Splashes and dirt must be kept off the bolt on top of a valve's lever, by a cover that is pushed on and pulled off by hand, without tools. Measured from the lever's flat top face, a 22 mm seat rises 1.5 mm and carries a steel washer, 24 mm across and 2 mm thick, whose edge overhangs the seat by 1 mm all round; on it stands a 13 mm hexagon head 5.3 mm high. The cover may rise up to 60 mm above that face. Each year 8,000 are fitted.

The washer's overhanging edge is a ready-made catch, so the cap needs no thread or screw. I mould it in a thermoplastic elastomer of about 80 Shore A, with an even 2 mm wall.

A barb runs all round inside the closed rim and snaps under the washer's edge. It closes to 23.3 mm across, so it catches the 24 mm washer by about 0.35 mm all round; a sloped lead-in lets it ride over. The rim lands on the lever's face and stops the cap from being pushed too far; a ledge inside then stays 0.1 mm clear of the washer. Because the rim stretches, the core pulls out without a collapsing tool.

Outside, the cap is 28 mm across at its collar, tapers from 25.5 to 23.5 mm and is 26.5 mm high, with a rounded top edge.

The rim is closed to keep splashes and dirt off the bolt. Snap fingers in polypropylene would need four slits, 1.3 mm wide and open up to 13 mm above the lever's face, and the bolt's head ends at 8.8 mm. Without slits, the whole rim must stretch by 0.7 mm, or 3%, to pass the washer, and polypropylene is far too stiff for that.

The elastomer's stiffness is about 9 MPa, so 3% on the rim's section of 7 mm² is a tension of about 2 N, which presses on the washer with 2π times as much, 12 N in all. With a friction of 0.5, the cap goes on with a push of about 20 N and comes off over the barb's 45° back with a pull of about 36 N, both easy by hand. At 90 Shore A, or about 20 MPa, the pull would be about 80 N, too much for a small cap.

The part in FreeCAD (millimetres):

```python
"""Cap. Its origin is on its rim."""

from math import radians, tan
import FreeCAD as App
import Part
from FreeCAD import Vector

DRAFT = 1
RUN_FIT = 0.1
WASHER_D = 24
WASHER_T = 2
SEAT_H = 1.5
CAP_H, CAP_D0, CAP_D1, CAP_CORNER, CAP_COLLAR_D, CAP_COLLAR_H = 26.5, 25.5, 23.5, 5, 28, 5.5
CAP_WALL, BARB = 2, 0.4


def lean(height, angle=DRAFT):
    return height * tan(radians(angle))


def turned(profile):
    """A solid of revolution about Z, from (radius, z) points"""
    points = [Vector(r, 0, z) for r, z in profile]
    face = Part.Face(Part.makePolygon(points + points[:1]))
    return face.revolve(Vector(0, 0, 0), Vector(0, 0, 1), 360)


def round_top(shape, radius):
    top = shape.BoundBox.ZMax
    return shape.makeFillet(radius, [e for e in shape.Edges if e.BoundBox.ZMin > top - 0.01])


def cap_room():
    """The inside of the cap. Its barb runs all round, has a lead-in, and snaps under the washer's edge as the elastomer rim stretches"""
    r, top, groove_z = (WASHER_D + RUN_FIT) / 2, CAP_H - CAP_WALL, SEAT_H + WASHER_T + RUN_FIT
    room = turned([(0, 0), (r + lean(groove_z), 0), (r, groove_z), (CAP_D0 / 2 - CAP_WALL, groove_z),
                   (CAP_D1 / 2 - CAP_WALL, top), (0, top)])
    room = round_top(room, CAP_CORNER - CAP_WALL)
    barb = turned([(r + RUN_FIT, 0), (r + RUN_FIT, SEAT_H + RUN_FIT), (r - BARB, SEAT_H - BARB), (r - BARB, SEAT_H / 2)])
    return room.cut(barb)


def cap_form():
    form = turned([(0, 0), (CAP_COLLAR_D / 2, 0), (CAP_COLLAR_D / 2 - lean(CAP_COLLAR_H), CAP_COLLAR_H),
                   (CAP_D0 / 2, CAP_COLLAR_H + 0.5), (CAP_D1 / 2, CAP_H), (0, CAP_H)])
    return round_top(form, CAP_CORNER)


result = cap_form().cut(cap_room())
Part.show(result)
```
